- Front face of a rover's contact boom: it touches rocks, and a tag reader behind it reads tags in them.
- Datum: the middle of the shell's open front. The shell is 130 by 70 mm with fully rounded ends.
- The shell has ten posts for 2.9 mm tapping screws, at (±14, ±27), (±43, ±24) and (±57, 0) mm.
- Reader: 60 by 36 by 10 mm, in the middle, as near to the rock as possible. The shell has room for it to stand 5 mm or more behind the datum.
- It works by radio, so nothing in front may screen it.
- Contact force: 50 N in a normal stop, 160 N if the drives stall.
- Painted red to match the shell; dry yard.
- Quantity: two yearly.

Metal would screen the reader, so the lid is plastic. Sintered PA12 is tough enough for knocks, and two a year need no mould.

It is 8 mm thick. A 61 by 37 mm pocket, 5 mm deep, takes the reader and leaves 3 mm of plastic between it and the rock. The other half of the reader stands back into the shell. It is glued into its pocket, so it also backs the thin part. The stalled push on that area should be tried on the first piece.

The outline is 129 by 69 mm, 0.5 mm inside the shell all round. With a 0.5 mm chamfer, the joint reads as a neat seam even if the lid sits slightly off. The front edge is rounded to 4 mm, so it slides off a rock and doesn't catch.

Ten 3.3 mm holes match the posts. Each has a 6 mm flat, 1 mm deep, for the screw's head, which still stands a little proud.

CAD program (build123d, mm):

```python
"""Boom lid."""

from build123d import *

SIDES = (1, -1)  # right, left
UP = (0, 0, 1)
TAPPING_CLEAR = 3.3
PROBE_W = 130
PROBE_H = 70
PROBE_LID_T = 8
PROBE_SCREWS = [(s * x, t * y) for s in SIDES for t in SIDES for x, y in ((14, 27), (43, 24))] + [(s * 57, 0) for s in SIDES]
LID_SPOT = 1  # the screw heads stand proud of the lid


def at(point, way=UP, x=None):
    """A place whose z axis points along way."""
    return Location(Plane(point, x_dir=x, z_dir=way))


def holes(places, d, depth=8):
    with Locations(*places):
        Hole(d / 2, depth)


def level(points, z, way=UP):
    return [at((x, y, z), way) for x, y in points]


with BuildPart() as lid:
    with BuildSketch():
        SlotOverall(PROBE_W - 1, PROBE_H - 1)
    extrude(amount=PROBE_LID_T)
    fillet(lid.faces().sort_by(Axis.Z)[-1].edges(), 4)
    chamfer(lid.faces().sort_by(Axis.Z)[0].edges(), 0.5)
    with BuildSketch():  # the reader's seat
        RectangleRounded(61, 37, 2)
    extrude(amount=PROBE_LID_T - 3, mode=Mode.SUBTRACT)
    holes(PROBE_SCREWS, TAPPING_CLEAR, PROBE_LID_T)
    holes(level(PROBE_SCREWS, PROBE_LID_T), 6, LID_SPOT)

result = lid.part
```
